Please design the distance piece that sets the air gap between the first two lenses of a microscope objective.

Take the upper face of the front cell's flange as datum. That face is a flat ring, 10.6 mm inside and 14.67 outside its broken edge. The next cell's flange has its underside at 1.3 mm nominal, and a 10.0 mm neck of that cell hangs down through your piece into the front cell. Everything slides in one 15.0 mm bore, in which both cells are 14.97 mm. A nut clamps the stack lengthwise.

The fitter has to be able to correct the gap by hundredths on each objective. Stray light passes close by. The space is dry, at 10 to 40 C, and the neighbours and the body are mostly brass. Quantity: 2,000 a year.

Its height is the only dimension that the optics feel, and that must be correctable. A ring turned from brass bar can be faced down to the height that the trial calls for; nominally that is 1.3 mm. Facing can only narrow the gap, never widen it, so a ring made at 1.3 mm would be useless on an objective that needs a wider one. The ring is therefore made 1.4 mm high, which gives the fitter 0.1 mm above nominal; each ring is then faced to its own height and its edge broken again. Brass also expands with the body round it.

The outside is 14.97 mm, the same as both cells, so the bore centres it with 0.03 mm of play. The hole is 13.0 mm, which leaves 1.5 mm all round the 10.0 mm neck. With the edges broken by 0.15 mm, each end bears on a flat band from 13.0 to 14.67 mm, about 0.8 mm wide. That lies wholly on the front cell's flange and passes the clamping force straight down near the wall.

The ring is blackened against stray light.

CAD program (build123d, mm):

```python
"""Front spacer."""

from build123d import *

FRONT_SPACER_Z = 5.0
MENISCUS_FLANGE_Z = 6.3
EDGE = 0.15             # broken edge
BORE_D = 15.0           # centres the whole stack
CELL_D = BORE_D - 0.03
SPACER_BORE = 13.0
FACING = 0.1            # height above nominal, for the fitter to face down


def barrel(d, bottom, top, edge=EDGE):
    """A cylinder with both edges broken."""
    return [(d - 2 * edge, bottom), (d, bottom + edge), (d, top - edge), (d - 2 * edge, top)]


def plain_bore(d, height):
    return [(d, 0), (d, height)]


FRONT_SPACER_H = MENISCUS_FLANGE_Z - FRONT_SPACER_Z + FACING
FRONT_SPACER = barrel(CELL_D, 0, FRONT_SPACER_H), plain_bore(SPACER_BORE, FRONT_SPACER_H)


def turned(outside, bore):
    """The blank of a round piece: its half section, revolved."""
    with BuildPart() as blank:
        with BuildSketch(Plane.XZ):
            Polygon(*[(d / 2, z) for d, z in outside + bore[::-1]], align=None)
        revolve(axis=Axis.Z)
    return blank.part


result = turned(*FRONT_SPACER)
```
